The middle of a wall clock's hands needs a neat black cover, one for each of 30,000 clocks a year. It is carried by a steel pin 1 mm across that turns once a minute and stands 2.3 mm out of the minute tube, 3.5 mm across; the minute hand's front is flush with the tube's end and turns far more slowly, so the two must not rub. The glass is 8.8 mm in front of the tube's end and may come 2.5 mm closer when a cell is pressed in, and the movement has little torque to spare for this pin.

Round and small suits a pin with little torque: the cap is balanced, 8 mm across and 4 mm high, moulded in acetal. It hides the tube's end.

The grip is a three-sided hole, 0.9 mm across its inscribed circle for the 1 mm pin. Three flats yield more easily than a full round bore, so scatter in the moulding matters less. A ring-shaped recess 1.6 mm deep leaves a thin sleeve round the hole that can give.

The hole is 1.8 mm deep and the pin stands out 2.3 mm, so the pin's tip stops the cap 0.5 mm in front of the minute hand, however hard it is pushed on. The domed top then ends 4.3 mm from the glass, which leaves 1.8 mm when a cell is pressed in.

The model, in OpenSCAD:

```openscad
/*
Centre cap.

The origin is on the pin's axis at the cap's back, 0.5 mm in front of the minute tube's end; z points to the glass.
PLATE_BACK (the front of the movement's body) and CAP_Z (the cap's back) are heights above the wall.
*/

$fn = 96;
eps = 0.01;

PLATE_BACK = 30;
CAP_Z = 50.2;
CAP_D = 8;
CAP_H = 4;
CAP_TIGHT = 0.1;

CLOCK_MOVEMENT_S = 22;      // shaft length over all, in front of the body
CLOCK_MOVEMENT_SECOND = 1;  // second hand's pin, diameter

// the dome is level at its top, so its centre lies on the axis
rim_r = CAP_D / 2 - 0.1;
rim_z = CAP_H / 2;
dome_r = (rim_r^2 + (CAP_H - rim_z)^2) / (2 * (CAP_H - rim_z));
dome_angle = asin(rim_r / dome_r);
dome_steps = 24;

// A round body from its (r, z) outline.
module turned(outline) {
    rotate_extrude() polygon(outline);
}

module body() {
    turned([
        [0, 0],
        [CAP_D / 2, 0],
        // from the rim up to the top
        for (i = [dome_steps:-1:0])
            let (a = dome_angle * i / dome_steps)
                [dome_r * sin(a), CAP_H - dome_r * (1 - cos(a))]
    ]);
}

// three flats grip the movement's centre pin, whose tip keeps the cap off the minute hand
module pin_hole() {
    translate([0, 0, -eps])
        linear_extrude(PLATE_BACK + CLOCK_MOVEMENT_S - CAP_Z + eps)
            offset(r = 0.2) offset(delta = -0.2)
                circle(d = (CLOCK_MOVEMENT_SECOND - CAP_TIGHT) / cos(60), $fn = 3);
}

module cap() {
    difference() {
        body();
        turned([[1.5, -eps], [2.8, -eps], [2.8, 0], [2.7, 1.6], [1.6, 1.6], [1.5, 0]]);
        pin_hole();
    }
}

cap();
```
